Each arm of a toy robot throws a picture on the floor, at least 40 mm across from about 147 mm up, so 200,000 of these holders are needed a year. It lines up a 5 mm LED with a 5.8 mm rim, a picture film 4.4 mm across and 0.2 mm thick, and an acrylic lens of 10 mm focal length, 6 mm across and 2 mm thick, flat side toward the film. From the lens end of the optical axis, a boss for a 2.3 mm screw is 8 mm to the rear and 13 mm up, its face 0.7 mm outboard of the axis; the door's inner face is 6.5 mm outboard. Nothing may shift when the toy is dropped.

The picture's size and focus depend on the spacing, so each part stops on its own shoulder in one ABS moulding: lens at 3 mm, film at 12.5 mm, LED rim at 22 mm. Nobody has to adjust anything, and a drop of cement holds each part.

From film to lens is 9.5 mm, or 10.9 mm counting the path inside the lens. That focuses at 1/(1/10 − 1/10.9), roughly 120 to 130 mm. The picture is therefore slightly soft on the floor. A 3.5 mm aperture under the film throws 3.5 × 147/10.9 = 47 mm.

Below the aperture the bore widens toward the lens, so the walls don't cut the beam. Core pins from both ends meet under the film seat, which makes every shoulder mouldable without a slide. The outside is 8.8 mm across and clears the door. A 1.4 mm ear at the side takes the screw in an open-ended slot.

The model, in CadQuery:

```python
"""Projector tube."""

import math
import cadquery as cq

DRAFT = 0.7
CLEAR = 2.6
EAR = 1.4
PROJECTOR_AT, PROJECTOR_SCREW = (-118, 41.5, 17), (-110, 30)
LENS_D = 6
LENS_SEAT = 3
FILM_SEAT = 12.5
LAMP_SEAT = 22


def lean(length, angle=DRAFT):
    return abs(length) * math.tan(math.radians(angle))


def plate(outline, y0, y1, z_thick, z_thin):
    """An upright wall with its outline in (x, z), drafted on both faces from z_thick to z_thin."""
    inset = lean(z_thin - z_thick)
    section = [(y0, z_thick), (y1, z_thick), (y1 - inset, z_thin), (y0 + inset, z_thin)]
    slab = cq.Workplane("YZ").polyline(section).close().extrude(300, both=True)
    return cq.Workplane("XZ").polyline(outline).close().extrude(y1 - y0, both=True).intersect(slab)


x, z = PROJECTOR_SCREW[0] - PROJECTOR_AT[0], PROJECTOR_SCREW[1] - PROJECTOR_AT[2]

tube = (
    cq.Workplane("XZ")
    .polyline([(LENS_D / 2 + 0.2, 0), (4.4, 0), (4.1, LAMP_SEAT), (2.6, LAMP_SEAT), (2.53, LAMP_SEAT - 5.5),
               (2.3, FILM_SEAT), (1.75, FILM_SEAT), (1.75, FILM_SEAT - 1),
               (2.5, LENS_SEAT), (LENS_D / 2 + 0.04, LENS_SEAT), (LENS_D / 2 + 0.07, 0.4)])
    .close()
    .revolve(360, (0, 0), (0, 1))
)
ear = plate([(3.6, 0), (x + 3, 0), (x + 2.8, z + 3), (3.6, z + 3)], -EAR / 2 - lean(z), EAR / 2 + lean(z), 0, z + 4)
slot = (
    cq.Workplane("XY")
    .box(CLEAR, 4, 8 + CLEAR)
    .edges("|Y")
    .fillet(CLEAR / 2 - 0.05)
    .translate((x, 0, z + 4))
)

result = tube.union(ear).cut(slot)
```
